The fixed foot of a robot arm, sunk in a cabinet. It carries the turning column and houses the first drive and the arm's plugs. Heights are from its underside; x is forward.
- Stands on a plate with M10 threads on a 170 square; 6 mm pins at (96, 62) and (-96, -62) stand 7 proud; the first is flat-sided, so that their pitch may stray a little.
- Drive flange, 136 across, seats facing up at 229: body 110, twelve M6 on 123 (first at 15°), 4 mm dowel at x = 61.5. The motor hangs 94 below, 108 across, with 30 round it for cables.
- Column, 196 across, turns from 247 up; a 10 mm pin under it hangs down to 235 on a radius of 77. A 10 mm stop pin with a 17 mm buffer stands at x = -77; a 3 × 2 gauge notch faces front.
- Plug plate, 112 × 152, on a rear face at x = -150, centred at 80; M4 at ±42, ±69. Its parts reach inward within y ±49, heights 22 to 141.
- Passes a 200 hole at 237.
- Peaks: 700 N m tipping in any direction, 304 N m twisting.
- 100 a year.

A drive pot, a cable room and a plug box in one stiff piece call for a casting. At 100 a year that means A356 in sand, then milling and paint.

The body is a slightly tapered tube, 196 across at the top with 8 mm walls. It clears the deck's hole by nearly 2 mm all round and leaves about 36 mm round the motor. It ends at 245, 2 mm under the column. A 14 mm floor carries the drive, so the M6 threads run right through. The rim above it leaves room for the stop's buffer.

The foot is 210 square and 15 thick under its screws. Tipping across the diagonal puts 700 / 0.24 = 2.9 kN on one M10, which is little for that screw.

The pin hole at (-96, -62) needs a rib on the cable room's wall. That wall lies at y = -59.9 there, so without the rib the hole would break into the room by 0.9 mm and be open on a quarter of its round. The rib leaves 4 mm of metal round the hole. It runs up to the room's roof and thickens on the way, so that the core still leaves its box, and it stays 2 mm clear of the plug plate's parts.

The box at the back has a 104 × 124 opening, and a wall of 8 to 11 mm for the plate's threads. Sides have draft, and milled faces carry 2 mm of stock or more. Bores, threads and dowel seats are all cut after casting.

The part in FreeCAD (millimetres):

```python
"""Base."""

import math
import FreeCAD as App
import Part
from FreeCAD import Vector

X, Y, Z = Vector(1, 0, 0), Vector(0, 1, 0), Vector(0, 0, 1)
CLEAR = {10: 11.0}
LEAD = 0.5  # lead-in chamfer of bores and spigots
BOND = 0.03
STOCK = 2.5
DRAFT = 1.5
REAMED = 13  # seats up to this size are reamed, larger ones bored


def ring(centre, pcd, count, start=None):
    """Points on a bolt circle; the first lies half a step off the main axes."""
    first = 180 / count if start is None else start
    turns = [math.radians(first + 360 * k / count) for k in range(count)]
    return [centre + (X * math.cos(a) + Y * math.sin(a)) * (pcd / 2) for a in turns]


def broken(profile):
    """A lathe profile (radius, z) whose corners with a third size are chamfered."""
    out = []
    for k, p in enumerate(profile):
        here = Vector(p[0], 0, p[1])
        if len(p) > 2:
            for q in (profile[k - 1], profile[(k + 1) % len(profile)]):
                out.append(here + (Vector(q[0], 0, q[1]) - here).normalize() * p[2])
        else:
            out.append(here)
    return out


def turn(profile):
    points = broken(profile)
    return Part.Face(Part.makePolygon(points + [points[0]])).revolve(Vector(0, 0, 0), Z, 360)


def holes(at, way, d, depth, kind="drill"):
    """Drills, bores and pockets that start at these points and go along the way."""
    r = d / 2
    if kind == "seat":
        profile = [(0, 0), (r + LEAD, 0), (r, LEAD), (r, depth)]
        if d <= REAMED:
            core, deep = r - 0.1, depth + 0.5  # the drill goes deeper than the reamer
            profile += [(core, depth), (core, deep), (0, deep + 0.6 * core)]
        else:
            profile += [(0, depth)]
        tool = turn(profile)
    else:
        tool = Part.makeCylinder(r, depth)
    turned = App.Rotation(Z, way)
    return [tool.transformed(App.Placement(p, turned).toMatrix()) for p in at]


def rounded(x, y, r, z):
    """A rectangular wire with round corners."""
    centres = [(x[1] - r, y[1] - r), (x[0] + r, y[1] - r), (x[0] + r, y[0] + r), (x[1] - r, y[0] + r)]
    arcs = []
    for k, (u, v) in enumerate(centres):
        turns = [math.radians(90 * k + a) for a in (0, 45, 90)]
        arcs.append([Vector(u + r * math.cos(a), v + r * math.sin(a), z) for a in turns])
    edges = []
    for k, arc in enumerate(arcs):
        edges.append(Part.Arc(*arc).toShape())
        edges.append(Part.LineSegment(arc[2], arcs[(k + 1) % 4][0]).toShape())
    return Part.Wire(edges)


def tapered(x, y, r, z, height, taper):
    """A block with round corners that narrows upwards by the taper."""
    inset = height * math.tan(math.radians(taper))
    top = rounded((x[0] + inset, x[1] - inset), (y[0] + inset, y[1] - inset), r - inset, z + height)
    return Part.makeLoft([rounded(x, y, r, z), top], True, True)


def drafted(at, way, d, length):
    """A round core or boss that narrows by the draft along its way."""
    return Part.makeCone(d / 2, d / 2 - length * math.tan(math.radians(DRAFT)), length, at, way)


# reducer that seats in the base
OD, PCD, M, BOLTS, PIN, BODY, TOP = 136, 123, 6, 12, 4, 110, 20
PILOT = 2
PIN_IN = 5

# a pin under the column meets a sleeved pin in the base
STOP_R, STOP_PIN, STOP_LONG, STOP_BUFFER = 77, 10, 24, 17
NOTCH_WIDE, NOTCH_DEEP = 3, 2

FOOT, FOOT_HIGH, FOOT_BOLTS, BASE_TOP, BASE_D, BASE_WALL = 210, 15, 170, 245, 196, 8
COLUMN_FOOT = BASE_TOP + 2
A1_SEAT = COLUMN_FOOT + PILOT - TOP
PLUG_X, PLUG_HALF, PLUG_TOP, PLUG_WALL = -150, 64, 165, 13
PLUG_Z = 80
FOOT_HOLES = [Vector(x * FOOT_BOLTS / 2, y * FOOT_BOLTS / 2, 0) for x in (-1, 1) for y in (-1, 1)]
FOOT_PINS = [Vector(x * 96, x * 62, 0) for x in (-1, 1)]
PLUG_SCREWS = [Vector(PLUG_X, y, PLUG_Z + z) for y in (-42, 42) for z in (-69, 69)]
SEAT = Vector(0, 0, A1_SEAT)

BASE_HOLES = [
    *holes(FOOT_HOLES, Z, CLEAR[10], FOOT_HIGH),
    *holes(FOOT_PINS, Z, 6.02, 8, "seat"),
    *holes([p + Z * (FOOT_HIGH + 3) for p in FOOT_HOLES], -Z, 18, 3),
    *holes([SEAT + Z * STOCK], -Z, OD + 4, STOCK),
    # bore, bolt circle and dowel for the reducer
    *holes([SEAT], -Z, BODY, 15, "seat"),
    *holes(ring(SEAT, PCD, BOLTS), -Z, M, 15),
    *holes(ring(SEAT, PCD, 1, 0), -Z, PIN, PIN_IN, "seat"),
    *holes(PLUG_SCREWS, X, 4, PLUG_WALL),
    # notch across the rim
    Part.makeBox(16, NOTCH_WIDE, NOTCH_DEEP, Vector(86, -NOTCH_WIDE / 2, BASE_TOP - NOTCH_DEEP)),
    *holes([Vector(-STOP_R, 0, A1_SEAT + 7)], -Z, STOP_BUFFER + 1, 7),
    *holes([Vector(-STOP_R, 0, A1_SEAT)], -Z, STOP_PIN + BOND, STOP_LONG / 2, "seat"),
]


def base_skin():
    foot = tapered((-FOOT / 2, FOOT / 2), (-FOOT / 2, FOOT / 2), 14, -STOCK, FOOT_HIGH + 2 * STOCK, DRAFT)
    column = turn([
        (0, -STOCK),
        (BASE_D / 2 + 4.5, -STOCK),
        (BASE_D / 2, BASE_TOP + STOCK),
        (BASE_D / 2 - BASE_WALL, BASE_TOP + STOCK),
        (BASE_D / 2 - BASE_WALL - 1, A1_SEAT + STOCK, 4),
        (0, A1_SEAT + STOCK),
    ])
    plug_box = tapered((PLUG_X - 5.5, -40), (-PLUG_HALF - 4, PLUG_HALF + 4), 10, -STOCK, PLUG_TOP + STOCK, 1.2)
    return foot.fuse(column).fuse(plug_box).removeSplitter()


def base_room():
    inner, under = BASE_D / 2 - BASE_WALL, A1_SEAT - 14
    room = turn([
        (0, -30),
        (inner + 5, -30),
        (inner + 0.5, under, 6),
        (BODY / 2 - STOCK, under),
        (BODY / 2 - STOCK - 1.5, BASE_TOP + 25),
        (0, BASE_TOP + 25),
    ])
    half = PLUG_HALF + 4.5 - BASE_WALL
    plug_room = tapered((PLUG_X + 7, -40), (-half, half), 8, -30, PLUG_TOP + 30 - BASE_WALL, 1.2)
    room = room.fuse(plug_room).removeSplitter()
    # leaves a rib on the wall, round the hole of the rear pin
    return room.cut(drafted(FOOT_PINS[0] + Z * PLUG_TOP, -Z, 23, PLUG_TOP + 35))


base = base_skin().cut(base_room())

# mill the foot, the rim and the face of the plug box
base = base.common(Part.makeBox(300, 300, BASE_TOP, Vector(PLUG_X, -150, 0)))

opening = Part.makeBox(PLUG_WALL, 104, 124, Vector(PLUG_X, -52, PLUG_Z - 62))
opening = opening.makeFillet(12, [e for e in opening.Edges if abs(e.Length - PLUG_WALL) < 1e-6])
base = base.cut(opening)

for hole in BASE_HOLES:
    base = base.cut(hole)

result = base.removeSplitter()
Part.show(result)
```
